A belt idler on the side of a flail mower's hood is adjusted by sliding its M12 bolt along a slot in the 8 mm end plate. Behind that plate knives run at 43 m/s, so the slot must stay shut wherever the bolt stands.

- Slot: 13 by 55 mm. The bolt moves 40 mm in it and at each end of its travel is 47.5 mm from the slot's far end.
- Outside, a spacer tube of 24 mm diameter presses toward the plate along the bolt.
- A belt guard surrounds the place. Its inner wall is at least 63 mm from the bolt in any running position.
- Grit, chaff and rain.
- 400 a year.

A round disc on the bolt covers the slot at every setting and needs no aligning when the idler is moved. The far corner of the slot lies √(47.5² + 6.5²) = 47.9 mm from the bolt at the ends of its travel. A radius of 50 mm covers it with 2 mm to spare, and stays 13 mm inside the guard.

The hole is 13.5 mm, the normal clearance for M12. The spacer tube clamps the disc flat against the end plate, so it cannot rattle and needs no fixing of its own.

It is 2 mm S235, laser cut. The disc is moved whenever the belts are tightened, which would scrape paint off, so it is zinc plated.

CAD program (FreeCAD, mm):

```python
"""Slot washer."""

import FreeCAD as App
import Part
from FreeCAD import Vector

SHEET = 2  # thickness of the disc
CLEAR = {3: 3.4, 4: 4.5, 6: 6.6, 8: 9, 10: 11, 12: 13.5, 20: 20.5}  # clearance holes
SLOT_WASHER_D = 100  # shuts the end plate's slot at every setting


def holes(shape, d, spots, depth):
    for x, y in spots:
        shape = shape.cut(Part.makeCylinder(d / 2, depth, Vector(x, y, 0)))
    return shape


bore = CLEAR[12]
outside = SLOT_WASHER_D
width = SHEET

ring = Part.makeCylinder(outside / 2, width)
ring = holes(ring, bore, [(0, 0)], width)

result = ring
Part.show(result)
```
